- Passes a fingertip's push through the tail wall of a toy drone to a switch on its circuit board.
- Datum: the free face of the switch's plunger, 2.0 x 0.9 mm. It moves 0.3 mm inward.
- The wall's inner face is 1.35 mm outward from there, and its outer face 2.35 mm. It has a round hole of 4.2 mm in line with the plunger.
- The button must be easy to find by touch, and must not fall out or drop inside.
- It is put into the wall from inside, by hand, before the wall is fitted to the drone.
- 200,000 a year, in a cheap product.

The switch already has its own spring and stop, so the button only needs to be a captive plug. I injection-mould it in ABS.

A 4.0 mm stem slides in the 4.2 mm hole. Behind the wall, a flange of 5.6 mm is too wide for the hole, so the button can't fall out; the switch keeps it from dropping inside. The flange is 1.0 mm thick in a gap of 1.35 mm. That leaves 0.35 mm free, so the wall never holds the switch pressed. The flange also covers the small plunger with room to spare.

The button is 3.6 mm long. Resting on the plunger, it stands 1.25 mm out of the wall, and still 0.95 mm when pressed, so a finger finds it and can finish the stroke. A 0.4 mm chamfer at the tip helps it into the hole. Being round, it needs no particular turn at assembly.

The part in OpenSCAD (millimetres):

```openscad
// Power button.

$fn = 96;

WALL = 1.0;
BUTTON_D = 4.0;
BUTTON_L = 3.6;

r = BUTTON_D / 2;

rotate_extrude()
    polygon([
        [0, 0],
        [r + 0.8, 0],
        [r + 0.8, WALL],
        [r, WALL],
        [r, BUTTON_L - 0.4],
        [r - 0.4, BUTTON_L],
        [0, BUTTON_L]
    ]);
```
